In a laser scanner this part spins at 2,400 rpm on a motor's 6 mm shaft and carries a glass mirror, 38 × 52 × 2 mm, at 45°, so that a beam coming up the axis leaves to the front. From the part's top face, the shaft reaches 16 mm down and the mirror's back crosses the axis at 31; two steel balance weights, 12 mm in diameter and 40 long with M5 threads, hang from 8 mm below the top at ±26.5 mm to the sides and 5.8 to the front. A plastic baffle of about 1.4 g, an elbow round the beam, is glued to the middle of the mirror and turns with it. Everything turns inside a tube window of 74 mm bore, the mirror must stay clear to the front, and two are needed a year.

The body is a 40 mm cylinder cut off at 45°, which gives the mirror a full bed with a small margin round it. I mill it from 6061-T6 plate, since the ears for the weights make it no turned part. The mitre is faced on an angle plate.

A mitre is heavy on its long side, so weights at the top alone would leave a couple. The ears are 8 mm thick and let the weights hang beside the mirror. Between them 53 − 12 = 41 mm stays free for the beam. The ears' tips swing at 27.1 + 8 = 35.1 mm, 1.9 clear of the window.

At 2,400 rpm a weight of about 34 g pulls outward with 0.034 × 0.027 × 251² = 58 N, little for ears 16 mm wide.

The shaft's hole is reamed 6 mm, 18 deep. A steel M6 × 25 cap screw from the long side clamps it, 6 mm below the top. Its head stands 3 + 25 − 20 = 8 mm off the body and counts in the balance, so a shorter screw or one without a head won't do. The head swings at 34.4 mm, 2.6 clear of the window.

The part in build123d (millimetres):

```python
"""Mirror holder. Two steel weights hang from its ears, one on each side of the beam. With the steel screw in the long side they balance mitre and baffle in force and in couple."""

from collections import namedtuple
from build123d import *

SCAN_SHAFT_D = 6
MIRROR_D = 40
MIRROR_L = 31
PITCH = {3: 0.5, 4: 0.7, 5: 0.8, 6: 1.0, 8: 1.25}
CLEAR = {3: 3.4, 4: 4.5, 5: 5.5, 6: 6.6, 8: 9.0}
X, Y, Z = Vector(1, 0, 0), Vector(0, 1, 0), Vector(0, 0, 1)
BASE = (Align.CENTER, Align.CENTER, Align.MIN)
CUT = Mode.SUBTRACT
BOTH = (-1, 1)
Drilled = namedtuple("Drilled", "at along d depth kind", defaults=["plain"])


def drill(holes):
    """Cuts the holes into the part that is being built."""
    for hole in holes:
        with Locations(Plane(hole.at, z_dir=hole.along)):
            Cylinder(hole.d / 2, hole.depth, align=BASE, mode=CUT)
            if hole.kind == "blind":
                Cylinder((hole.d - PITCH[hole.d]) / 2, hole.depth + 3 * PITCH[hole.d], align=BASE, mode=CUT)
            if hole.kind == "pocket":
                with Locations((0, 0, hole.depth)):
                    Cone(hole.d / 2, 0, 0.3 * hole.d, align=BASE, mode=CUT)


def down(spots, d, top, depth, kind="plain"):
    """Holes that go down from the height top."""
    return [Drilled((x, y, top), -Z, d, depth, kind) for x, y in spots]


def disc(d, z0, z1, at=(0, 0), mode=Mode.ADD):
    with Locations((*at, z0)):
        Cylinder(d / 2, z1 - z0, align=BASE, mode=mode)


MIRROR_SCREW_Z, EAR_D, EAR_T = -6, 16, 8
BALANCE_AT = (26.5, -5.8)
BALANCE_SPOTS = [(k * BALANCE_AT[0], BALANCE_AT[1]) for k in BOTH]
EAR_HOLES = down(BALANCE_SPOTS, CLEAR[5], 0, EAR_T)
MIRROR_HOLES = [Drilled((0, 0, 0), -Z, SCAN_SHAFT_D, 18, "reamed"), Drilled((0, MIRROR_D / 2, MIRROR_SCREW_Z), -Y, 6, MIRROR_D / 2 - 0.5, "tapped")]
MIRROR_FACE = Plane((0, 0, -MIRROR_L), x_dir=X, z_dir=(0, -1, -1))


def ear_outline():
    with BuildSketch() as outline:
        Circle(MIRROR_D / 2)
        with Locations((0, BALANCE_AT[1])):
            SlotCenterToCenter(2 * BALANCE_AT[0], EAR_D)
        fillet([v for v in outline.vertices() if abs(Vector(v).length - MIRROR_D / 2) < 0.01 and abs(v.Y) > 0.1], 6)
    return outline.sketch


with BuildPart() as holder:
    disc(MIRROR_D, -MIRROR_L - MIRROR_D, 0)
    split(bisect_by=MIRROR_FACE, keep=Keep.BOTTOM)
    extrude(ear_outline(), EAR_T, dir=-Z)
    drill(MIRROR_HOLES + EAR_HOLES)

result = holder.part
```
